At the back of a robot arm's foot, a length of steel box section, 200 by 150 outside with 4 mm walls, needs an outer end that carries the arm's connections. Measured from the section's centre, four M6 screws pass right through at (±86, ±61) and clamp the section to the foot. The fittings, each held by a nut behind, are two sockets with a 40 thread and 50 flange, a battery holder with a 20 thread and 28 flange, and an air fitting with a 14 thread and 19 flange. Plugs are pushed and pulled by hand, and coolant mist is about. One goes on each of 100 arms a year.

The end is a flat sheet with holes, laser-cut from 4 mm mild steel, welded to the box section and coated with it. Its outline is the section's own, 200 by 150 with 6 mm corners, so the weld runs along a flush edge. The thickness equals the section's wall, which suits one weld setting and stays stiff when a plug is pulled.

The two heavy sockets sit low, at (±45, -25), in 40.5 holes. Their flanges are then 40 apart, enough for fingers round each plug. The battery is above them at (-40, 35) and the air fitting at (30, 30), so the cell can be changed without drawing a plug. Each fitting's hole has 0.5 of play. The four corner holes are 6.6, for the M6 screws.

The model, in FreeCAD:

```python
"""Plug plate.

The origin lies on the arm's upright first axis, level with the foot's underside. The section's centre is at y = 0, z = 125,
and places given from it are along y and z. The plate reaches from x = -220, where it meets the section, out to x = -224.
Seen from outside, +y points left and +z up.
"""

import FreeCAD as App
import Part
from FreeCAD import Vector

BASE_REAR_X = -160
PLUG_BOX_Z = 125
PLUG_BOX_W = 200
PLUG_BOX_H = 150
PLUG_BOX_D = 60
PLUG_BOX_SCREWS = [(y, PLUG_BOX_Z + z) for y in (-86, 86) for z in (-61, 61)]
BASE_PLUGS, BATTERY_AT, BASE_AIR = [(-45, PLUG_BOX_Z - 25), (45, PLUG_BOX_Z - 25)], (-40, PLUG_BOX_Z + 35), (30, PLUG_BOX_Z + 30)
CLEARANCE = {3: 3.4, 4: 4.5, 5: 5.5, 6: 6.6, 8: 9, 10: 11, 12: 13.5, 16: 18}


def make_plug_plate():
    x = BASE_REAR_X - PLUG_BOX_D - 4
    plate = Part.makeBox(4, PLUG_BOX_W, PLUG_BOX_H, Vector(x, -PLUG_BOX_W / 2, PLUG_BOX_Z - PLUG_BOX_H / 2))
    corners = [e for e in plate.Edges if e.BoundBox.XLength > 3]
    plate = plate.makeFillet(6, corners)
    holes = []
    for points, d in ((PLUG_BOX_SCREWS, CLEARANCE[6]), (BASE_PLUGS, 40.5), ([BATTERY_AT], 20.5), ([BASE_AIR], 14.5)):
        for y, z in points:
            holes.append(Part.makeCylinder(d / 2, 4, Vector(x, y, z), Vector(1, 0, 0)))
    return plate.cut(holes)


result = make_plug_plate()
Part.show(result)
```
